The front carrier of our machine hangs on two cross shafts, one above the other. On its left side, design the bracket that holds their bearings out from the carrier's side plate.

Datum: the lower shaft's axis, and the plate's outer face. The upper shaft is 110 mm above the lower. Both 15 mm shafts run on through the plate. The bearings are two-hole oval units with M6 holes 53 mm apart; their seats lie 41 mm outside the plate and their centres 6.5 mm further. A bolt with a spacer can tie bracket to plate 166 mm above and 6 mm ahead of the datum.

The mower's ribs lie on the same plate from 64 mm ahead of the shafts forward, so stay behind them.

With 100 kg on the carrier, each bearing takes 1.5 kN fore and aft, in opposite directions, and the lower one up to 0.9 kN down with the mower raised. Ten a year.

An angle is enough: a web that stands out from the plate, and a flange for both bearings. One sheet of 5 mm S235, laser-cut and folded once, keeps all the holes in one flat blank.

The web stands 46 mm ahead of the shafts, 18 mm behind the ribs, and is welded to the plate. The bracket is 232 mm high, to reach from below the lower bearing to the tie bolt. The shaft holes are 18 mm, so the bracket itself never touches the shafts.

The flange ends 27 mm behind the shafts. With the bearings level, the rear M6 hole would break its edge; turned to 50° its centre lies 10 mm inside.

The web is the weak section. The bearings bend it in opposite directions, so the lower one has only the 90 mm from the bottom edge to midway between the shafts. 1.5 kN × 47.5 mm = 71 N·m on 90 × 5² / 6 = 375 mm³ is 190 MPa against 235. Bumps may add only 23 percent. The tie bolt helps the upper part; the lower is to be tested before the machine is driven over rough ground.

The part in build123d (millimetres):

```python
"""Left cheek: the bracket, in the machine's coordinates. x runs to the rear, y to the right, z up.

The lower shaft's axis lies at x = -210.3, z = 254.6, and the plate's outer face at y = -136.
"""

from math import acos, atan2, cos, degrees, pi, radians, sin, tan
from build123d import *

SIDES = LEFT, RIGHT = -1, 1
CLEAR = {3: 3.4, 4: 4.5, 5: 5.5, 6: 6.6, 8: 9, 10: 11, 12: 13.5, 16: 17.5}  # ISO 273, medium
CUT = Mode.SUBTRACT


def polar(centre, radius, angle):
    return centre[0] + radius * cos(radians(angle)), centre[1] + radius * sin(radians(angle))


def ring_of(centre, radius, count, start=0):
    return [polar(centre, radius, start + 360 * k / count) for k in range(count)]


def outline(corners):
    """A face through corners (x, y) or (x, y, radius)."""
    points, arcs = [Vector(c[0], c[1]) for c in corners], []
    for k, corner in enumerate(corners):
        at, radius = points[k], corner[2] if len(corner) > 2 else 0
        back, on = (points[k - 1] - at).normalized(), (points[(k + 1) % len(points)] - at).normalized()
        half = acos(max(-1, min(1, back.dot(on)))) / 2
        leg, rise = radius / tan(half), radius / sin(half) - radius
        arcs.append((at + back * leg, at + (back + on).normalized() * rise, at + on * leg) if radius else (at, None, at))
    edges = []
    for (start, middle, end), following in zip(arcs, arcs[1:] + arcs[:1]):
        if middle is not None:
            edges.append(Edge.make_three_point_arc(start, middle, end))
        if (following[0] - end).length > 1e-6:
            edges.append(Edge.make_line(end, following[0]))
    face = Face(Wire(edges))
    return face if face.normal_at().Z > 0 else -face


def folded(path, thickness, radius=None):
    """The section of a folded sheet: path is one face, and the metal lies to its left."""
    radius = radius or thickness
    headings = [atan2(b[1] - a[1], b[0] - a[0]) for a, b in zip(path, path[1:])]
    near, far = [], []
    for k, (x, y) in enumerate(path):
        before, after = headings[max(k - 1, 0)], headings[min(k, len(headings) - 1)]
        turn = (after - before + pi) % (2 * pi) - pi
        radii = (0, 0) if not turn else (radius + thickness, radius) if turn > 0 else (radius, radius + thickness)
        near.append((x, y, radii[0]))
        far.append((*polar((x, y), thickness / cos(turn / 2), degrees(before + turn / 2) + 90), radii[1]))
    return outline(near + far[::-1])


LOWER_PIVOT = (810, 440)
UPPER_PIVOT = (810, 550)
ARM_LENGTH = 1037
ARM_ANGLE = 190.3
LOWER_PIN, UPPER_PIN = (polar(pivot, ARM_LENGTH, ARM_ANGLE) for pivot in (LOWER_PIVOT, UPPER_PIVOT))
STEEL, CARRIER_Y, CHEEK_Y, CHEEK_X, CHEEK_REAR, CHEEK_Z = 5, 131, 177, -256, -183, (220, 452)
CARRIER_FACE = CARRIER_Y + STEEL
KFL = dict(bore=15, flange=67, thick=6.5, boss=36, high=13, ring=(2, 18.5), bolts=ring_of((0, 0), 26.5, 2))  # KFL002
KFL_ANGLE = 50
CARRIER_SHAFT_D = 15
KFL_SCREWS = [hole for pin in (LOWER_PIN, UPPER_PIN) for hole in ring_of(pin, KFL["bolts"][0][0], 2, KFL_ANGLE)]
CHEEK_BOLT = (-216, 421)
side = LEFT

path = [(CHEEK_X, side * CARRIER_FACE), (CHEEK_X, side * CHEEK_Y), (CHEEK_REAR, side * CHEEK_Y)]
with BuildPart() as cheek:
    extrude(Plane.XY.offset(CHEEK_Z[0]) * folded(path[::-side], STEEL), CHEEK_Z[1] - CHEEK_Z[0])
    fillet(cheek.edges().filter_by(Axis.Y).group_by(Axis.X)[-1], 18)
    with BuildSketch(Plane.XZ.offset(-side * CHEEK_Y)):
        with Locations(LOWER_PIN, UPPER_PIN):
            Circle(CARRIER_SHAFT_D / 2 + 1.5)
        with Locations(*KFL_SCREWS):
            Circle(CLEAR[6] / 2)
        with Locations(CHEEK_BOLT):
            Circle(CLEAR[10] / 2)
    extrude(amount=side * STEEL, mode=CUT)

result = cheek.part
```
